A 100 W servo motor drives a toothed belt inside a robot arm. This part carries the motor and a brake, and lets the belt be tensioned.

Datum: motor axis, x along the belt, z = 0 at the top of the posts.

- Motor above, shaft down: 40 mm square flange, pilot 30 mm, four M3 clearance holes on a 46 circle at 45°.
- Four posts below, 10 mm across flats, M4 threads at (30, ±7.5) and (−30, ±13).
- Brake below, 39 mm across, two M3 clearance holes at (0, ±23).
- Belt centre at z = −7, pulling up to 62 N towards +x; adjustment ±2 mm.
- Another motor's encoder, 38 mm across, passes upright at (13, −48).
- The motor's heat has to leave through the posts.
- Indoor use, 3,000 a year.

Heat decides the material: 4 mm 5052 aluminium carries it from the motor's flange to the posts. A flat laser-cut blank is enough, since motor, posts and brake all meet parallel faces.

Four slots, 4.5 mm wide with 4 mm between end centres, run along the belt and give the ±2 mm. The bore is 30.2 mm for the 30 mm pilot.

Six M3 threads are tapped straight into the sheet, four for the motor and two for the brake. At 4 mm they have eight pitches, so no nuts are needed under the plate, where the pulley and brake sit.

The outline is 76 mm long. It widens to 55 mm only at the brake's holes, which leaves 3 mm of metal outside them, and narrows towards the posts. That keeps it clear of the neighbouring encoder. Tumbling breaks the edges.

The part in CadQuery (millimetres):

```python
"""J3 motor plate."""

from math import cos, radians, sin
import cadquery as cq


def polar(radius, angle, centre=(0, 0)):
    return (centre[0] + radius * cos(radians(angle)), centre[1] + radius * sin(radians(angle)))


def bolt_circle(diameter, count, first=0, centre=(0, 0)):
    return [polar(diameter / 2, first + k * 360 / count, centre) for k in range(count)]


def both_sides(*places):
    return [(x, side * y) for x, y in places for side in (-1, 1)]


CLEARANCE = {3: 3.4, 4: 4.5, 5: 5.5, 6: 6.6, 8: 9.0}
MOTOR_40 = dict(side=40, corner=54, flange=5, pilot=(30, 2.5), circle=46, screw=3, shaft=(8, 25), neck=(10, 5), flat=0.5, end_thread=0, rotor=19, encoder=(38, 20), amp=(24, 26, 3.3))
J3_PLATE_SHEET = 4
SLOT_TRAVEL = 4
J3_PLATE_SLOTS = both_sides((30, 7.5), (-30, 13))
J3_BRAKE = dict(diameter=39, ears=both_sides((0, 23)), spacer=15)


def rounded(corners):
    """A sketch through (x, y, radius) corners."""
    points = [c[:2] for c in corners]
    sketch = cq.Sketch().polygon(points + points[:1])
    for x, y, radius in corners:
        sketch = sketch.vertices(cq.selectors.NearestToPointSelector((x, y, 0))).fillet(radius).reset()
    return sketch


def mirrored(half):
    """The corners of a shape that is symmetric about y = 0, from those at +y."""
    return [(x, -y, *r) for x, y, *r in half] + half[::-1]


def motor_screws(size):
    return bolt_circle(size["circle"], 4, 45)


outline = [(-38, 19, 3), (-19, 22, 8), (-5, 27.5, 5), (8, 27.5, 5), (22, 22, 5), (38, 14, 3)]
sheet = J3_PLATE_SHEET
slots = J3_PLATE_SLOTS
tapped_holes = J3_BRAKE["ears"]

plate = (
    cq.Workplane("XY")
    .placeSketch(rounded(mirrored(outline)))
    .extrude(sheet)
    .faces(">Z")
    .workplane(origin=(0, 0, 0))
    .hole(MOTOR_40["pilot"][0] + 0.2)
    .pushPoints(slots)
    .slot2D(SLOT_TRAVEL + CLEARANCE[4], CLEARANCE[4])
    .cutThruAll()
    .pushPoints(motor_screws(MOTOR_40) + tapped_holes)
    .hole(3)
)

result = plate
```
